This pin joins a gas-spring balancer to the fork on a robot's lower arm. All distances are measured inward from the fork's outer face.

- Fork: 40 mm bore with a sharp mouth, 147 mm deep and closed at the end. Outer cheek 0 to 51 mm, gap 51 to 125 mm, inner cheek from 125 mm.
- The outer face is machined to 100 mm across and has six M5 threads on a 68 mm circle.
- The balancer's eye swings in the gap on two needle bearings, 40 mm bore and 30 mm wide, at 57 to 87 and 89 to 119 mm. They have no inner rings and run on the pin. A lip seal runs on it at each side.
- Load: 41 kN across the pin, at the middle of the eye.
- It must neither turn nor creep out.
- 200 a year.

Needles that run straight on the pin decide the material: the surface must be as hard as a bearing ring. The pin is turned from 16MnCr5, case-hardened where the needles run, and ground.

Strength is ample. Shear is 41,000 / (2 × 1,257 mm²) = 16 MPa. Each bearing's 20.5 kN acts 21 mm from the nearer cheek face and bends the pin with 430 N m, or 69 MPa.

The shank is 39.98 mm and 146 mm long, so it ends 1 mm short of the closed bore and does not hold the head off the fork. A centre hole in its end carries it for grinding.

A plain corner under the head would hold it off. Turning and grinding leave a radius of some 0.4 mm there, which would ride on the sharp mouth of the bore, where the play is only 0.01 mm a side. So the shank has a groove against the head, 2.5 mm wide and 0.5 mm deep, and the radius lies in it, clear of the mouth.

The head is a flange, 88 mm across and 8 mm thick. Six M5 screws through it stop the pin from turning and from creeping out. Their heads lie in 5 mm counterbores, flush with the flange.

The pin must come out again for new bearings or seals, but the bore is closed behind it, and a plain head gives no hold. So the flange has two M8 threads right through, opposite each other on the 68 mm circle and midway between screws. Once the gas has been let out of the spring, two screws in them bear on the fork's face and jack the head off it, and the pin is then pulled out by its head.

CAD program (build123d, mm):

```python
"""Fork pin."""

import math
from dataclasses import dataclass
from build123d import *

TIGHT = 0.02
CENTRE_HOLE = 4  # deep, at 60 degrees
PITCH = {3: 0.5, 4: 0.7, 5: 0.8, 6: 1, 8: 1.25, 10: 1.5, 12: 1.75, 16: 2, 20: 2.5, 24: 3}
CLEARANCE = {3: 3.4, 4: 4.5, 5: 5.5, 6: 6.6, 8: 9, 10: 11, 12: 13.5, 16: 17.5, 20: 22}
COUNTERBORE = {5: 10, 6: 11, 8: 14, 10: 18, 12: 20, 16: 26}
WAYS = {"+X": ((0, 1, 0), (1, 0, 0)), "-X": ((0, -1, 0), (-1, 0, 0)), "+Y": ((-1, 0, 0), (0, 1, 0)),
        "-Y": ((1, 0, 0), (0, -1, 0)), "+Z": ((1, 0, 0), (0, 0, 1)), "-Z": ((1, 0, 0), (0, 0, -1))}


def on(way, x=0, y=0, z=0):
    """The plane through a point that looks the given way."""
    return Plane((x, y, z), x_dir=WAYS[way][0], z_dir=WAYS[way][1])


def polar(radius, angle):
    return radius * math.cos(math.radians(angle)), radius * math.sin(math.radians(angle))


def ring(circle, angles):
    return tuple(polar(circle / 2, angle) for angle in angles)


def evenly(count, start=0):
    return [start + 360 * k / count for k in range(count)]


def oblong(u0, u1, v0, v1, radius=0):
    return [(u0, v0, radius), (u1, v0, radius), (u1, v1, radius), (u0, v1, radius)]


def corners(points):
    """Each corner (u, v) or (u, v, radius) of a closed outline as the start, middle and end of its rounding."""
    found = []
    for before, here, after in zip(points[-1:] + points[:-1], points, points[1:] + points[:1]):
        tip, radius = Vector(here[:2]), here[2] if len(here) > 2 else 0
        a, b = (Vector(before[:2]) - tip).normalized(), (Vector(after[:2]) - tip).normalized()
        half = math.radians(a.get_angle(b)) / 2
        reach = radius / math.tan(half)
        middle = tip + (a + b).normalized() * radius * (1 / math.sin(half) - 1) if radius else tip
        found.append((tip + a * reach, middle, tip + b * reach))
    return found


def outline(points, at=Plane.XY):
    """A sketch of straight lines and rounded corners."""
    turns, edges = corners(list(points)), []
    for (start, middle, end), following in zip(turns, turns[1:] + turns[:1]):
        if (end - start).length > 1e-6:
            edges.append(Edge.make_three_point_arc(start, middle, end))
        if (following[0] - end).length > 1e-6:
            edges.append(Edge.make_line(end, following[0]))
    return at * Face(Wire(edges))


def half_section(points, at=Plane.XY):
    """The (radius, height) outline of a round body that stands on a plane."""
    return at.location * outline(points, Plane.XZ)


def axis_of(plane):
    return Axis(plane.origin, plane.z_dir)


def spun(points, at=Plane.XY):
    return Solid.revolve(half_section(points, at), 360, axis_of(at))


def slab(points, start, end, at=Plane.XY):
    return Solid.extrude(outline(points, at.offset(start)), at.z_dir * (end - start))


@dataclass(frozen=True)
class Holes:
    """Drilled holes. kind: through, blind, tapped, tapped through, reamed or reamed to the end. sink: a counterbore's diameter and depth. rise: metal over the plane. fine: a fine pitch. spare: pitches drilled past a blind thread."""
    at: Plane
    spots: tuple
    d: float
    depth: float
    kind: str = "through"
    sink: tuple = ()
    rise: float = 0
    fine: float = 0
    spare: float = 3

    @property
    def pitch(self):
        return self.fine or PITCH[self.d]

    @property
    def drill(self):
        if "reamed" in self.kind:
            return round(self.d - (0.2 if self.d <= 13 else 0.5), 1)
        return round(self.d - self.pitch + 0.01, 1) if "tapped" in self.kind else self.d

    @property
    def reach(self):
        """How deep the tap or reamer goes."""
        return self.depth + (2 * self.pitch if self.kind == "tapped through" else 0)

    @property
    def drilled(self):
        """How deep the drill's full diameter goes."""
        return self.reach + (self.spare * self.pitch if self.kind == "tapped" else 2 if self.kind == "reamed" else 0)

    def solids(self):
        steps = [self.sink] if self.sink else []
        steps += [(self.d, self.reach)] + [(self.drill, self.drilled)] * (self.drilled > self.reach)
        points, level = [(0, self.rise)], self.rise
        for d, depth in steps:
            points, level = points + [(d / 2, level), (d / 2, -depth)], -depth
        cutter = spun(points + [(0, level - 0.18 * self.drill)])
        return [self.at.location * Pos(spot) * cutter for spot in self.spots]


def machine(*features):
    """Cuts the features out of the part that is being built: faces and bores one by one, then all the holes."""
    for feature in features:
        if not isinstance(feature, Holes):
            add(feature.solids(), mode=Mode.SUBTRACT)
    if holes := [solid for feature in features if isinstance(feature, Holes) for solid in feature.solids()]:
        add(holes, mode=Mode.SUBTRACT)


@dataclass(frozen=True)
class Bolts:
    """A pattern of cap screws, class 10.9. Each method takes the joint face, as a plane that looks toward the heads."""
    spots: tuple
    size: int
    length: int
    grip: float

    def through(self, joint, thick=0, rise=0):
        """Holes in the clamped piece, counterbored if it is thicker than the grip."""
        sink = (COUNTERBORE[self.size], thick - self.grip) if thick else ()
        return Holes(joint.offset(thick or self.grip), self.spots, CLEARANCE[self.size], (thick or self.grip) + 1, sink=sink, rise=rise)

    def tapped(self, joint, wall=0):
        """Threads in the piece below: blind, or through a wall."""
        return Holes(joint, self.spots, self.size, wall or self.length - self.grip + 1.5 * PITCH[self.size], "tapped through" if wall else "tapped")

    def places(self, joint, frame=Location()):
        return [frame * joint.location * Pos(*spot, self.grip) for spot in self.spots]


@dataclass(frozen=True)
class Turned:
    """A lathe piece along z. outside and inside: (diameter, up to z), from start on. grooves: (diameter, from z, width). edge: the chamfer on each corner."""
    start: float
    outside: tuple
    inside: tuple = ()
    grooves: tuple = ()
    edge: float = 0.5

    @property
    def end(self):
        return self.outside[-1][1]

    def contour(self, steps, way):
        """(radius, z) from start to end along the outside (way 1) or the inside (way -1)."""
        points, z = [], self.start
        for k, (d, to) in enumerate(steps):
            r = d / 2
            for near, there, along in ((k - 1, z, 1), (k + 1, to, -1)):
                step = way * (r - steps[near][0] / 2) if 0 <= near < len(steps) else self.edge
                c = min(self.edge, step) if d and step > 0.2 else 0
                points += [(r - way * c, there), (r, there + along * c)][::along] if c else [(r, there)]
            z = to
        return points

    def section(self):
        points = self.contour(self.outside, 1) + self.contour(self.inside or ((0, self.end),), -1)[::-1]
        face = half_section([p for p, q in zip(points, points[1:] + points[:1]) if math.dist(p, q) > 1e-6])
        for d, z, width in self.grooves:
            outer = next(size for size, to in self.outside if to > z + width / 2)
            inner = next((size for size, to in self.inside if to > z + width / 2), 0)
            face = face - half_section(oblong(d / 2, outer / 2 + 5, z, z + width) if outer - d < d - inner or not inner else oblong(0, d / 2, z, z + width))
        return face


def cut_teeth(teeth):
    extrude(teeth.gaps(), teeth.end - teeth.start, dir=(0, 0, 1), mode=Mode.SUBTRACT)


def cut_socket(teeth):
    extrude(outline(teeth.socket(), Plane.XY.offset(teeth.start)), teeth.end - teeth.start, dir=(0, 0, 1), mode=Mode.SUBTRACT)


def keyway(key, bore, start, end):
    """A hub's keyway on +x, for a DIN 6885 key (width, height over the shaft)."""
    return slab(oblong(0, bore / 2 + key[1] + 0.3, -key[0] / 2, key[0] / 2), start, end)


PIN_D = 40
FORK_FACE = -376
PIN_TIP = -229
PIN_BOLTS = Bolts(ring(68, evenly(6, 30)), 5, 12, 3)


def turned_piece(shape, *features, teeth=None, socket=None, key=None, centre=0):
    """A lathe piece with its teeth, internal spline, keyway, holes and milled features. centre: the end that has a centre hole."""
    with BuildPart() as piece:
        revolve(shape.section(), Axis.Z)
        if centre:
            end = on("+Z", z=shape.end) if centre > 0 else on("-Z", z=shape.start)
            revolve(half_section([(0, 0), (CENTRE_HOLE * math.tan(math.radians(30)), 0), (0, -CENTRE_HOLE)], end), Axis.Z, mode=Mode.SUBTRACT)
        if teeth:
            cut_teeth(teeth)
        if socket:
            cut_socket(socket)
        if key:
            add(keyway(key, round(shape.inside[-1][0]), shape.start, shape.end), mode=Mode.SUBTRACT)
        machine(*features)
    return piece.part


FORK_PIN = Turned(-8, ((88, 0), (PIN_D - TIGHT, PIN_TIP - FORK_FACE - 1)), grooves=((PIN_D - TIGHT - 1, 0, 2.5),), edge=1)  # the groove keeps the corner's radius off the bore's sharp mouth
FORK_PIN_HOLES = PIN_BOLTS.through(on("-Z"), -FORK_PIN.start)
FORK_PIN_JACKS = Holes(on("-Z", z=FORK_PIN.start), ring(68, (0, 180)), 8, 1 - FORK_PIN.start, "tapped through")  # screws in them jack the pin out

result = turned_piece(FORK_PIN, FORK_PIN_HOLES, FORK_PIN_JACKS, centre=1)
```
